This housing joins all parts of a wrist-mounted, three-jaw air gripper, so it must be light; 400 are needed a year, and sizes run in mm from its axis and base face, with jaw 1 at 0°. Three jaws 120° apart slide radially on feet 18 wide and 9.96 high, held down by screwed plates seated at height 45, while a 42 piston travels between heights 3 and 25, under a bush with a 15 seat and a three-armed driver of 18 radius that sinks to height 30.3. It also takes a base cover 68.8 across and 4 thick with a 42.9 spigot, M6 robot screws on a 62 circle at 60°, 180° and 300°, M5 air fittings at 120°, T-slot switches, air at 8 bar, and 1,100 N or 40 N·m on any jaw.

Low mass and a sliding bore point to aluminium 6061-T6, turned from bar, milled, then hard anodised and honed. At 400 a year a casting die would save little, because nearly every face still needs cutting.

- The outside is 75 mm across and 45 mm high. Three scallops leave ledges 19.5 mm high for the robot screws and take weight off between the jaws.
- The jaw channels are 18.04 mm wide and 10 mm deep, which gives each foot 0.02 mm a face.
- The 42 mm bore widens to 43 mm at the mouth, so the piston seal passes the lower air hole without touching its edge.
- A 5 mm partition separates the cylinder from the driver's pocket and holds the bush.
- The pocket reaches a radius of 20 mm, 2 mm beyond the driver's arms.
- The switch slots stop 3.1 mm from the bore and 2.6 mm from its wider mouth. At 8 bar the hoop stress there is about 7 MPa.

CAD program (CadQuery, mm):

```python
"""Body."""

import math
import cadquery as cq

PITCH = {3: 0.5, 4: 0.7, 5: 0.8, 6: 1.0}
EDGE = 0.4  # chamfer on outer edges
LEAD = 0.3  # lead-in of small holes
LOBES = (0, 120, 240)
LABEL_LOBE, PORT_LOBE, CAM_LOBE = LOBES
SCALLOPS = tuple(a + 60 for a in LOBES)
BODY_D, BODY_H = 75, 45
FLAT = 34.3  # axis to the end of a lobe
SCALLOP_R, SCALLOP_AT = 24, 51
LEDGE_Z, LEDGE_FILLET, LEDGE_ARC = 19.5, 1, 42
FOOT_W, CHANNEL_Z = 18, 35
PLAY = 0.02  # on each sliding face of a jaw, after the hard coat
CHANNEL_W = FOOT_W + 2 * PLAY  # its walls guide the jaw's foot sideways
RECESS_D, RECESS_H, NOTCH_W = 69, 4, 14  # for the base cover
GREASE_Z = 30.5
NIPPLE_HEAD_D = 7
NIPPLE_PROUD = 0.4
NIPPLE_D = 5
NIPPLE_HEAD_H = 1.6
GREASE_WAY_D = 3
NIPPLE_ROOM_D, NIPPLE_ROOM_H, NIPPLE_SEAT_DEPTH = NIPPLE_HEAD_D + 0.4, NIPPLE_HEAD_H - NIPPLE_PROUD, 6.5
CAM_SLOT_W, BRACKET_M, BRACKET_SPAN, BRACKET_Z = 12.5, 4, 19, 17.5  # for inductive switches under one jaw
CAM_SLOT_FLOOR, BRACKET_THREAD = 26, 6
MOUNT_PCD, FLUTE_D = 62, 10
MOUNT_M = 6
MOUNT_SEAT_Z = 14
LOCATOR_D, LOCATOR_DEPTH, LOCATOR_PCD = 4, 6, 60  # H7, for the adapter's ISO 8734 dowels
LOCATORS = tuple(a - 19 for a in SCALLOPS[:2])
CLOCK_PIN_AT, CLOCK_PIN_R = CAM_LOBE + 30, 26.5  # a third of a turn either way, this dowel meets solid cover
CLOCK_PIN_D = 3
CLOCK_PIN_IN_BODY = 5
CLOCK_SEAT_D, CLOCK_SEAT_DEPTH = CLOCK_PIN_D - 0.02, CLOCK_PIN_IN_BODY + 1  # press fit, with walls of 3
SLOTS = tuple(a + 21 for a in SCALLOPS)
SLOT_W, SLOT_FLOOR = 7.2, 28.6
TEE_W, TEE_H, TEE_MOUTH, TEE_DEPTH = 6.6, 3.2, 5.2, 4.5
TEE_END_Z, LEAD_WAY_FLOOR = 31, 25.3  # above the T-slot the groove is shallower, and leaves a wall of 2 on the inner plate screw
TEE_FLOOR = SLOT_FLOOR - TEE_DEPTH
STAR_D, STAR_AT = 7, 18
STAR_DEPTH = 16
SPOT_W, SPOT_Z, SPOT_FLOOR, SPOT_M = 6, 40.7, 25.5, 4
PISTON_STROKE = 8.7
BORE_D = 42  # H8; fine bored, and honed to Ra 0.2 after the hard coat
SEAT_D, SEAT_Z, SEAT_LEAD = 43, 8.7, 0.8  # wider than the bore, so the piston seal passes the port unharmed
POCKET_W, POCKET_END, POCKET_Z, POCKET_R = 10.4, 20, 30, 3.5  # room for the wedge
PORT_M, PORT_THREAD, AIRWAY_D = 5, 6, 2  # for M5 push-in fittings with 4 mm of thread
OPEN_PORT, CLOSE_PORT = (-4, 8), (4, 25)  # across the lobe, height
PORTS = (OPEN_PORT, CLOSE_PORT)
RISER_AT = 25
RISER_D = 2.5
PORT_SEAT_D = 5.2
PORT_SEAT_H = 0.75
DISH_Z = 3
BASE_M = 3
BASE_THREAD = 7.5
BASE_PCD = 60
BASE_SCREWS = tuple(a + side * 20 for a in LOBES for side in (-1, 1))
PISTON_H = 13.3
MAGNET_D = 36
ROOF_Z = DISH_Z + PISTON_H + PISTON_STROKE
BUSH_SEAT_D = 15
PLATE_M, PLATE_SCREWS_ALONG, PLATE_SCREWS_ACROSS = 4, (16.5, 29.5), 13.3
PLATE_THREAD = 9.5
DOWEL_D = 2
DOWEL_IN_BODY = 4
DOWEL_AT = (23.3, 11.9)


def turned(angle, along, across=0):
    """x, y of a place that is given along and across the direction angle."""
    c, s = math.cos(math.radians(angle)), math.sin(math.radians(angle))
    return along * c - across * s, along * s + across * c


def side(angle, distance):
    """An upright plane that looks outward: x across, y up."""
    return cq.Plane(origin=(*turned(angle, distance), 0), xDir=(*turned(angle, 0, 1), 0), normal=(*turned(angle, 1), 0))


def from_below(places):
    """Places on a face that looks down."""
    return [(x, -y) for x, y in places]


def at(part, plane, places):
    """The part, with places on a plane ready for holes."""
    return part.copyWorkplane(cq.Workplane(plane)).pushPoints(places)


def drilled_depth(m, thread):
    """The core hole goes three pitches past the thread."""
    return thread + 3 * PITCH[m]


def hole(part, d, depth, lead):
    """A blind hole with a lead-in at the current places."""
    return part.cskHole(d, d + 2 * lead, 90, depth)


def drilled(part, d, depth):
    """A blind hole at the current places, with the cone that a 140 degree drill leaves under it."""
    point = d / 2 * math.tan(math.radians(20))
    drill = (
        cq.Workplane("XZ")
        .polyline([(0, 0), (d / 2, 0), (d / 2, -depth), (0, -depth - point)])
        .close()
        .revolve(360, (0, 0, 0), (0, 1, 0))
        .val()
    )
    return part.cutEach(lambda loc: drill.moved(loc), True)


def tapped(part, m, thread):
    """A blind tapped hole at the current places."""
    return part.cboreHole(m - PITCH[m], m, thread, drilled_depth(m, thread))


def beside_jaws(along, across):
    """Two places so far along and across the lobes beside a plate, laid out about +x and later turned to each plate's angle."""
    return [turned(-60, along, across), turned(60, along, -across)]


def three_arms(length, width):
    """Outline of three arms that run from the axis along the lobes."""
    points = []
    for a in LOBES:
        points += [turned(a, length, -width / 2), turned(a, length, width / 2), turned(a + 60, width / math.sqrt(3))]
    return points


def at_mouth(edge):
    """Whether an edge lies where a jaw channel leaves its lobe."""
    c = edge.Center()
    return c.z > LEDGE_Z and any(
        abs(x - FLAT) < PLAY and abs(y) < FOOT_W / 2 + EDGE for x, y in (turned(-a, c.x, c.y) for a in LOBES)
    )


PLATE_HOLES = [p for along in PLATE_SCREWS_ALONG for p in beside_jaws(along, PLATE_SCREWS_ACROSS)]
PLATE_DOWELS = beside_jaws(*DOWEL_AT)
BODY_SCREW_HOLES = [turned(a, *p) for a in SCALLOPS for p in PLATE_HOLES]
BODY_DOWELS = [turned(a, *p) for a in SCALLOPS for p in PLATE_DOWELS]
MOUNTS = [turned(a, MOUNT_PCD / 2) for a in SCALLOPS]
BASE_HOLES = [turned(a, BASE_PCD / 2) for a in BASE_SCREWS]
LOCATOR_HOLES = [turned(a, LOCATOR_PCD / 2) for a in LOCATORS]
CLOCK_PIN = turned(CLOCK_PIN_AT, CLOCK_PIN_R)
RISERS = [turned(PORT_LOBE, RISER_AT, across) for across, _ in PORTS]
AIRWAY_END, GREASE_END = MAGNET_D / 2 - 1, POCKET_END - 2
CYLINDER = [(RECESS_D / 2 + LEAD, 0), (RECESS_D / 2, LEAD), (RECESS_D / 2, RECESS_H), (SEAT_D / 2 + EDGE, RECESS_H),
            (SEAT_D / 2, RECESS_H + SEAT_LEAD), (SEAT_D / 2, SEAT_Z), (BORE_D / 2, SEAT_Z + SEAT_LEAD), (BORE_D / 2, ROOF_Z),
            (BUSH_SEAT_D / 2 + LEAD, ROOF_Z), (BUSH_SEAT_D / 2, ROOF_Z + LEAD)]
TOP = cq.Plane(origin=(0, 0, BODY_H), xDir=(1, 0, 0), normal=(0, 0, 1))
BASE = cq.Plane(origin=(0, 0, RECESS_H), xDir=(1, 0, 0), normal=(0, 0, -1))

scallops = (
    cq.Workplane("XY", origin=(0, 0, LEDGE_Z))
    .pushPoints([turned(a, SCALLOP_AT) for a in SCALLOPS])
    .circle(SCALLOP_R)
    .extrude(BODY_H)
    .edges("<Z")
    .fillet(LEDGE_FILLET)
)
body = cq.Workplane("XY").circle(BODY_D / 2).extrude(BODY_H).edges("<Z").chamfer(EDGE)
for a in LOBES:
    body = body.cut(cq.Workplane(side(a, FLAT)).rect(BODY_D, 3 * BODY_H).extrude(BODY_D / 2))
body = body.cut(scallops)

# Jaw channels
channels = cq.Workplane("XY", origin=(0, 0, CHANNEL_Z)).polyline(three_arms(BODY_D, CHANNEL_W)).close().extrude(BODY_H)
body = body.cut(channels)
body = body.edges().filter(lambda e: e.Center().z > BODY_H - 0.001 or at_mouth(e)).chamfer(EDGE)

# Chamfers on the ledges
ledge = (
    cq.Workplane("XZ")
    .polyline([
        (BODY_D / 2 - 2 * EDGE, LEDGE_Z + EDGE),
        (BODY_D / 2 + EDGE, LEDGE_Z - 2 * EDGE),
        (BODY_D / 2 + EDGE, LEDGE_Z + EDGE),
    ])
    .close()
    .revolve(LEDGE_ARC, (0, 0, 0), (0, 1, 0))
)
for a in SCALLOPS:
    body = body.cut(ledge.rotate((0, 0, 0), (0, 0, 1), a - LEDGE_ARC / 2))

# Cylinder and the rod bush's seat
body = body.cut(
    cq.Workplane("XZ")
    .polyline([(0, 0), *CYLINDER, (BUSH_SEAT_D / 2, BODY_H), (0, BODY_H)])
    .close()
    .revolve(360, (0, 0, 0), (0, 1, 0))
)
for a in LOBES:
    body = body.cut(cq.Workplane(side(a, FLAT)).box(NOTCH_W, 2 * RECESS_H, RECESS_H))

# Pocket for the wedge
pocket = (
    cq.Workplane("XY", origin=(0, 0, POCKET_Z))
    .polyline(three_arms(POCKET_END, POCKET_W))
    .close()
    .extrude(BODY_H)
    .edges("|Z")
    .filter(lambda e: math.hypot(e.Center().x, e.Center().y) > POCKET_END)
    .fillet(POCKET_R)
)
body = body.cut(pocket)

# Top face
body = tapped(at(body, TOP, BODY_SCREW_HOLES), PLATE_M, PLATE_THREAD)
body = hole(at(body, TOP, BODY_DOWELS), DOWEL_D, DOWEL_IN_BODY, LEAD)
body = hole(at(body, TOP, [turned(a, STAR_AT) for a in SCALLOPS]), STAR_D, STAR_DEPTH, LEAD)
body = at(body, TOP, MOUNTS).cboreHole(MOUNT_M, FLUTE_D, BODY_H - MOUNT_SEAT_Z, BODY_H)

# Base
body = tapped(at(body, BASE, from_below(BASE_HOLES)), BASE_M, BASE_THREAD)
body = hole(at(body, BASE, from_below(LOCATOR_HOLES)), LOCATOR_D, LOCATOR_DEPTH, LEAD)
body = hole(at(body, BASE, from_below([CLOCK_PIN])), CLOCK_SEAT_D, CLOCK_SEAT_DEPTH, LEAD)

# Air ways
body = tapped(at(body, side(PORT_LOBE, FLAT), PORTS), PORT_M, PORT_THREAD)
body = drilled(at(body, side(PORT_LOBE, FLAT), PORTS), AIRWAY_D, FLAT - AIRWAY_END)
for (_, z), riser in zip(PORTS, RISERS):
    body = at(body, BASE, from_below([riser])).cboreHole(
        RISER_D, PORT_SEAT_D, PORT_SEAT_H, z - RECESS_H + AIRWAY_D / 4
    )

# Grease port into the wedge's pocket
GREASE_PORT = [(0, GREASE_Z)]
body = at(body, side(LABEL_LOBE, FLAT), GREASE_PORT).hole(NIPPLE_ROOM_D, NIPPLE_ROOM_H)
body = drilled(at(body, side(LABEL_LOBE, FLAT), GREASE_PORT), GREASE_WAY_D, FLAT - GREASE_END)
body = hole(
    at(body, side(LABEL_LOBE, FLAT - NIPPLE_ROOM_H), GREASE_PORT), NIPPLE_D, NIPPLE_SEAT_DEPTH - NIPPLE_ROOM_H, LEAD
)

# Channel and bracket holes for inductive switches
body = body.cut(cq.Workplane(side(CAM_LOBE, CAM_SLOT_FLOOR)).rect(CAM_SLOT_W, 2 * BODY_H).extrude(BODY_D / 2))
body = tapped(
    at(body, side(CAM_LOBE, FLAT), [(way * BRACKET_SPAN / 2, BRACKET_Z) for way in (-1, 1)]), BRACKET_M, BRACKET_THREAD
)

# Slots for magnetic switches
for a in SLOTS:
    body = (
        body.cut(cq.Workplane(side(a, SLOT_FLOOR)).rect(SLOT_W, 3 * BODY_H).extrude(BODY_D / 2))
        .cut(cq.Workplane(side(a, LEAD_WAY_FLOOR)).rect(TEE_MOUTH, 3 * BODY_H).extrude(TEE_DEPTH))
        .cut(cq.Workplane(side(a, TEE_FLOOR)).slot2D(2 * TEE_END_Z + TEE_W, TEE_W, 90).extrude(TEE_H))
    )

# Spot faces and set screw holes of the three 7 mm sockets in the top face
for a in SCALLOPS:
    body = body.cut(
        cq.Workplane(side(a, SPOT_FLOOR))
        .center(0, BODY_H)
        .slot2D(2 * (BODY_H - SPOT_Z) + SPOT_W, SPOT_W, 90)
        .extrude(FLUTE_D)
    )
    body = at(body, side(a, SPOT_FLOOR), [(0, SPOT_Z)]).hole(SPOT_M, SPOT_FLOOR - STAR_AT)

result = body
```
